We need a wheel centre for a small indoor robot, 4,000 a year. Measure from the wheel's middle plane on the axle, outward positive. The gearmotor's plastic shaft is 5.4 mm across with two flats 3.7 apart, and ends at −8. The robot's side wall is at −16. Two screw heads, 5.7 across, stand off that wall to −14.35, centred 22.4 from the axle.

A hollow rubber tyre goes round the outside. As moulded, its two beads have a 48.5 bore and measure 23.2 over both; beyond them its sidewalls clear a diameter of 53.6 out to 13 either side. It must not creep sideways. Each wheel carries up to 5 N and turns with 0.05 N m. Learners fit wheel and tyre by hand, and the wheel has to stay on although bores vary a little.

I mould it in ABS: 4,000 a year justify a tool, even with the two slides that form the tyre's seat. The seat is 50 mm across, so the beads stretch 3 % and grip. Lips 1.4 wide and 53.6 across stand 23.2 apart and keep them from creeping sideways.

The hub reaches inward to −15, 1 mm short of the wall, and takes 7 mm of shaft up to a shoulder at −8. Its bore is 0.04 under the shaft's size, and four small crush ribs bite 0.1 into the flats, so the grip survives the scatter of moulding. A flared mouth starts the shaft.

The rim's inner edge stops at −13, 1.35 mm from the screw heads. Five spokes, each with a 1.4 mm rib behind, join hub and barrel. The barrel's wall runs from 1.7 down to 1.4 mm, because 1 degree of draft lets the core out.

CAD program (CadQuery, mm):

```python
"""Rim. Five-spoke rim; origin in the wheel's middle, z outward."""

import math
import cadquery as cq

WHEEL_W = 26
LIP_R, LIP_W, SEAT_R, BARREL_R, WINDOW_R = 26.8, 1.4, 25, 23.3, 22
STAR_R, STAR_Z, STAR_DROP, STAR_T = 9.5, 12.3, 2, 2.8
SPOKES, SPOKE_ROOT_W, SPOKE_TIP_W, SPOKE_FILLET = 5, 10.4, 6, 4.5
DISH_R, DISH_Z, DISH_T, HUB_CAP_R, HUB_CAP_Z = 8, 9.3, 2.2, 4, 11.8
STUD_D, STUD_R, DIMPLE_D, DIMPLE_R = 1.4, 6.1, 1.8, 13
HUB_R, HUB_END, HUB_SEAT, HUB_CORE_D, HUB_PRESS, CRUSH_D, CRUSH = 4.2, -15, 7, 3.2, 0.04, 0.8, 0.1
RIB_T, RIB_Z = 1.4, 4
TT_SHAFT_D = 5.4
TT_FLATS = 3.7
DRAFT = 1
TAN_DRAFT = math.tan(math.radians(DRAFT))


def polar(r, degrees):
    return r * math.cos(math.radians(degrees)), r * math.sin(math.radians(degrees))


def rods(d, start, end, at=((0, 0),), draft=0):
    """Bosses or holes along z; with draft they are d across at start and narrow toward end."""
    length, way = abs(end - start), cq.Vector(0, 0, 1 if end > start else -1)
    if draft:
        rod = cq.Solid.makeCone(d / 2, d / 2 - length * math.tan(math.radians(draft)), length, cq.Vector(), way)
    else:
        rod = cq.Solid.makeCylinder(d / 2, length, cq.Vector(), way)
    return cq.Workplane("XY", origin=(0, 0, start)).pushPoints(at).eachpoint(lambda loc: rod.moved(loc), True)


def outline(*corners):
    """A closed sketch through corners (u, v) or (u, v, radius)."""
    sketch = cq.Sketch().polygon([c[:2] for c in corners + corners[:1]])
    for u, v, radius in (c for c in corners if len(c) > 2):
        sketch = sketch.reset().vertices(cq.selectors.NearestToPointSelector((u, v, 0))).fillet(radius)
    return sketch.reset()


def spun(*corners):
    """A profile of (r, z) corners revolved about z."""
    return cq.Workplane("XZ").placeSketch(outline(*corners)).revolve(360, (0, 0, 0), (0, 1, 0))


def flatted(d, flats, length, taper=0):
    """A round plug with two flats across y, rising from the hub's end."""
    base = cq.Workplane("XY", origin=(0, 0, HUB_END))
    slab = base.rect(2 * d, flats).extrude(length, taper=taper)
    return base.circle(d / 2).extrude(length, taper=taper).intersect(slab)


w, lip = WHEEL_W / 2, WHEEL_W / 2 - LIP_W
back = STAR_Z - STAR_DROP - STAR_T
taper = math.atan((SPOKE_ROOT_W - SPOKE_TIP_W) / 2 / (WINDOW_R - STAR_R))
half = math.pi / SPOKES
apex = (SPOKE_ROOT_W / 2 * math.cos(taper) + STAR_R * math.sin(taper)) / math.sin(half + taper)
far = polar(WINDOW_R, math.degrees(half + taper))
spokes = [90 + 360 * k / SPOKES for k in range(SPOKES)]

rim = spun(
    (0, HUB_END), (HUB_R, HUB_END), (HUB_R + (DISH_Z - DISH_T - HUB_END) * TAN_DRAFT, DISH_Z - DISH_T, 0.8), (DISH_R + 1.2, DISH_Z - DISH_T), (STAR_R + 1, STAR_Z - STAR_T),
    (BARREL_R, back, 0.6), (BARREL_R + (back + w) * TAN_DRAFT, -w), (LIP_R, -w), (LIP_R, -lip), (SEAT_R, -lip), (SEAT_R, lip), (LIP_R, lip), (LIP_R, w, 0.6), (0, w),
)

# a rib behind each spoke
rib_h = STAR_Z - STAR_DROP - RIB_Z
slim = 2 * rib_h * TAN_DRAFT
rib = (
    cq.Workplane("XY", origin=((HUB_R + SEAT_R) / 2 - 0.8, 0, RIB_Z))
    .rect(SEAT_R - HUB_R - slim, RIB_T - slim)
    .workplane(offset=rib_h)
    .rect(SEAT_R - HUB_R, RIB_T)
    .loft(ruled=True)
)
for a in spokes:
    rim = rim.union(rib.rotate((0, 0, 0), (0, 0, 1), a))

rim = rim.cut(spun(
    (0, HUB_CAP_Z), (HUB_CAP_R, HUB_CAP_Z, 0.7), (HUB_CAP_R + 0.3, DISH_Z), (DISH_R, DISH_Z), (STAR_R, STAR_Z, 0.6),
    (BARREL_R - 0.1, STAR_Z - STAR_DROP), (BARREL_R, lip - 0.4), (SEAT_R - 0.2, w), (0, w),
))

window = (
    cq.Workplane("XY", origin=(0, 0, RIB_Z))
    .placeSketch(outline((apex, 0, SPOKE_FILLET), (apex + far[0], -far[1]), (2 * WINDOW_R, 0), (apex + far[0], far[1])))
    .extrude(w)
    .intersect(cq.Workplane("XY", origin=(0, 0, RIB_Z)).circle(WINDOW_R).extrude(w))
)
for a in spokes:
    rim = rim.cut(window.rotate((0, 0, 0), (0, 0, 1), a + 180))

rim = rim.union(rods(STUD_D, DISH_Z, DISH_Z + 1, [polar(STUD_R, a + 180) for a in spokes], draft=5))
rim = rim.cut(rods(DIMPLE_D, w, STAR_Z - 1, [polar(DIMPLE_R, a) for a in spokes], draft=5))
# The seat grips the TT motor's 5.4 shaft with 3.7 flats, which stops on its shoulder
rim = rim.cut(flatted(TT_SHAFT_D - HUB_PRESS, TT_FLATS - HUB_PRESS, HUB_SEAT))
rim = rim.cut(flatted(TT_SHAFT_D + 0.7, TT_FLATS + 0.7, 0.6, taper=35))
# Four crush ribs on the flats keep the grip through the moulding's scatter
crush = [(i * TT_FLATS / 4, j * ((TT_FLATS + CRUSH_D) / 2 - CRUSH)) for i in (-1, 1) for j in (-1, 1)]
rim = rim.union(rods(CRUSH_D, HUB_END + HUB_SEAT, HUB_END + 2, crush))
rim = rim.union(rods(CRUSH_D, HUB_END + 2, HUB_END + 1, crush, draft=10))
rim = rim.cut(rods(HUB_CORE_D, HUB_END + HUB_SEAT, HUB_CAP_Z - DISH_T, draft=DRAFT))

result = rim
```
